- One of two side plates that hold a driven wheel's axle on a gearbox. The same plate must fit either side; two a year.
- Datum: the gearbox's side face, and the cross shaft's axis in it. The wheel axle lies 100 mm away, parallel.
- The axle runs in a 6800 bearing (10 × 19 × 5) that goes in from the gearbox side.
- The cross shaft's 10 mm end stands 6 mm proud of the face.
- Gearbox, measured away from the wheel: M4 inserts at 4 and 24 mm, 20 mm to each side; a guide groove 12.2 mm wide and 2.2 mm deep from 17.8 to 31.2 mm.
- The gearbox ends 15 mm toward the wheel. Two M4 screw heads stand out there, 20 mm to each side and 4.25 mm inboard of the face, to push the plate outward.
- The belt between the shafts needs 1 mm of adjustment either way and pulls this plate with about 1,000 N at peak.

The plate slides to tension the belt, and everything on it follows from that. A tongue 12 mm wide and 2 mm deep runs in the gearbox's groove. The four screws sit in slots 6.2 mm long, which gives 1 mm each way.

The belt's pull must not rest on friction in those slots. A ledge on the back, 6 mm thick and 46 mm wide, stands against the two screw heads. Each head presses with 500 N, 3 mm from the ledge's end. Spread at 45° from the 7 mm head, that load reaches only about 11 mm of the root, and at 4.25 mm it bends it with 500 × 4.25 / (11 × 6² / 6) = 32 MPa. PA12 breaks at about 45 MPa, so it bears a single peak, but with little to spare; the root's corner is sharp and the peak returns at every hard start, so the ledge as drawn can crack there in time. It must grow to 9 mm thick, toward the wheel (LEDGE = 9), which brings the root to 500 × 4.25 / (11 × 9² / 6) = 14 MPa. Two 3.6 mm holes let a key through to turn those screws.

The plate is 7 mm thick, with two ribs 5 mm high that converge toward the axle and stiffen it sideways. The bearing seat is bored to 18.96 mm after printing and leaves a 2 mm lip outside. Two M3 inserts beside it take a retainer. A 15 mm hole clears the cross shaft.

The model, in CadQuery:

```python
"""Fork plate."""

import cadquery as cq

LEAD_IN = 0.5
TIGHT = 0.04  # across a press fit in nylon; bearing seats are bored after printing
FITTED = 4.2  # for M4 screws that carry a joint's torque
HEAD_ROOM_DEPTH = 4  # for an M4 cap screw's head
BEARINGS = {"625": (5, 16, 5), "608": (8, 22, 7), "6800": (10, 19, 5), "6901": (12, 24, 6)}
PILOT_LENGTH = 2
FORK = 100
GEARBOX_X, FORK_IN, FORK_THICK = (-15, 36), (-50, 64), 7  # the left plate stands further out, beside the belt
GEARBOX_ROOM = (-41, 55.5)
FORK_SCREWS = [(x, z) for x in (4, 24) for z in (-20, 20)]
TAKE_UP, TONGUE_X, TONGUE_WIDTH = 1, (19, 30), 12  # each fork plate slides this far either way to tension the belt
JACK_Z, JACK_OUT, LEDGE, LEDGE_OUT = 20, 1.5, 6, 8  # two screws in each wall of the gearbox push on a ledge of the fork plate
RETAINER_SCREWS = [(15.5 - FORK, z) for z in (-6.5, 6.5)]
LEDGE_X = GEARBOX_X[0] - JACK_OUT - HEAD_ROOM_DEPTH
JACK_IN = (FORK_IN[1] - GEARBOX_ROOM[1]) / 2

shafts, (_, outside, width) = [(0, 0), (-FORK, 0)], BEARINGS["6800"]

plate = (
    cq.Workplane("XY")
    .polyline([(31, 26), (-4, 26), (-FORK - 1, 14), (-FORK - 1, -14), (-4, -26), (31, -26)])
    .close()
    .extrude(FORK_THICK)
    .edges("|Z")
    .fillet(3)
)
plate = plate.union(cq.Workplane("XY").center(*shafts[1]).circle(14).extrude(FORK_THICK))

for side in (-1, 1):  # two ribs converge toward the axle
    rib = (
        cq.Workplane("XY", origin=(0, 0, FORK_THICK))
        .polyline([(17, side * 11), (17, side * 15), (9 - FORK, side * 9), (9 - FORK, side * 5)])
        .close()
        .extrude(5)
    )
    plate = plate.union(rib)

side_view = (
    cq.Workplane("XZ")
    .polyline([(31, 0), (31, FORK_THICK), (17, FORK_THICK), (7, FORK_THICK + 5), (22 - FORK, FORK_THICK + 5),
               (9 - FORK, FORK_THICK), (-FORK - 15, FORK_THICK), (-FORK - 15, 0)])
    .close()
    .extrude(26, both=True)
)
plate = plate.intersect(side_view)

tongue = (
    cq.Workplane("XY")
    .center(sum(TONGUE_X) / 2, 0)
    .rect(TONGUE_X[1] - TONGUE_X[0], TONGUE_WIDTH)
    .extrude(-PILOT_LENGTH)
    .edges("|Z")
    .fillet(1)
)
ledge = (
    cq.Workplane("XY")
    .center(LEDGE_X - LEDGE / 2, 0)
    .rect(LEDGE, 2 * (JACK_Z + 3))
    .extrude(-LEDGE_OUT)
    .edges("|Z")
    .fillet(1)
)
plate = plate.union(tongue).union(ledge)

key_holes = (  # for the jack screws' key
    cq.Workplane("YZ", origin=(LEDGE_X - LEDGE, 0, 0))
    .pushPoints([(-JACK_Z, -JACK_IN), (JACK_Z, -JACK_IN)])
    .circle(3.6 / 2)
    .extrude(LEDGE)
)
screw_slots = (
    cq.Workplane("XY")
    .pushPoints(FORK_SCREWS)
    .slot2D(FITTED + 2 * TAKE_UP, FITTED)
    .extrude(FORK_THICK)
)
shaft_holes = cq.Workplane("XY").pushPoints(shafts).circle(15 / 2).extrude(FORK_THICK)

# A bore with a lead-in
r = (outside - TIGHT) / 2
seat = (
    cq.Workplane("XZ", origin=(-FORK, 0, 0))
    .polyline([(0, 0), (r + LEAD_IN, 0), (r, LEAD_IN), (r, width), (0, width)])
    .close()
    .revolve(360, (0, 0), (0, 1))
)
insert_holes = cq.Workplane("XY").pushPoints(RETAINER_SCREWS).circle((3 + 1) / 2).extrude(5.5)

result = plate.cut(key_holes).cut(screw_slots).cut(shaft_holes).cut(seat).cut(insert_holes)
```
